At the rear of a folding chair's seat, a screw on each side joins the seat rail to a steel tab on the rear leg, and the tab must swing freely on it. From the inside outward it crosses a 22 mm rail with 0.9 mm walls, a 4 mm space taken up by the seat's plastic skirt, and the 2.5 mm tab, which wants 0.4 mm of play on either face. An M6 lock nut, 7 mm high on a 1.6 mm washer, goes on inside the rail; the screw is driven from outside. Folded, the front leg passes 3.7 mm beyond the tab's outer play. The holes in rail and tab are 8.4 mm, and the force is 1,110 N. Exposed to rain; 200,000 pieces a year.

A plain screw tightened through this stack would clamp the tab and dent the thin rail. Here the nut's washer seats on a shoulder instead. The shoulder is 29.3 mm long: 22 + 4 + 2.5 mm of parts and 0.8 mm of play.

It is 8 mm in diameter, which spreads the load on the rail. Because the tab lies outside the rail, the rail's outer wall takes about 1,430 N, or 200 MPa of bearing on 8 × 0.9 mm. Bending in the shoulder is only about 135 MPa.

The M6 tail makes the screw 40 mm long under the head, and about 2 mm shows past the nut. The low domed head, 13 mm across and 2.7 mm high, leaves 1 mm to the front leg. A cross recess lets it be held or driven from outside.

The screw is cold headed from boron steel wire, thread rolled, hardened to class 10.9 and zinc plated against rain.

CAD program (FreeCAD, mm):

```python
"""Pivot screw."""

import FreeCAD as App
import Part
from FreeCAD import Vector

TUBE = 22
STRIP = 2.5
WALL = 2.5
SEAT_Y = 192.5
LAND_H = 0.5
RAIL_PLAY = 1
SCREW_HEAD, SCREW_HEAD_H = 13, 2.7
SCREW = 6
SCREW_PITCH = 1
SCREW_L = 40
SHOULDER = 8
END_PLAY = 0.4
LAND_Y = SEAT_Y + LAND_H
RAIL_Y = SEAT_Y - WALL - RAIL_PLAY - TUBE / 2
RAIL_IN = RAIL_Y - TUBE / 2
SHOULDER_L = LAND_Y - RAIL_IN + STRIP + 2 * END_PLAY


def dome_radius(d, h):
    """The top three quarters of a fastener's head are domed."""
    return (d**2 / 4 + (0.75 * h) ** 2) / (1.5 * h)


def domed_head(d, h):
    r = dome_radius(d, h)
    dome = Part.makeSphere(r, Vector(0, 0, h - r))
    return Part.makeCylinder(d / 2, h).common(dome)


def cross_recess(head):
    """The corners of the recess in a head of this diameter, and its depth."""
    arm, half = head / 4, head / 20
    quarter = [(arm, -half), (arm, half), (half, half)]
    return [(x * c - y * s, x * s + y * c) for c, s in ((1, 0), (0, 1), (-1, 0), (0, -1)) for x, y in quarter], head / 6


def shoulder_screw(length, shoulder):
    chamfer = SCREW_PITCH / 2
    tip = Part.makeCone(SCREW / 2 - chamfer, SCREW / 2, chamfer, Vector(0, 0, -length))
    shank = Part.makeCylinder(SCREW / 2, length - chamfer, Vector(0, 0, chamfer - length))
    collar = Part.makeCylinder(SHOULDER / 2, shoulder, Vector(0, 0, -shoulder))
    head = domed_head(SCREW_HEAD, SCREW_HEAD_H)
    return shank.fuse(tip).fuse(collar).fuse(head).removeSplitter()


corners, depth = cross_recess(SCREW_HEAD)
outline = Part.makePolygon([Vector(x, y, SCREW_HEAD_H) for x, y in corners + corners[:1]])
recess = Part.Face(outline).extrude(Vector(0, 0, -depth))

result = shoulder_screw(SCREW_L, SHOULDER_L).cut(recess)
Part.show(result)
```
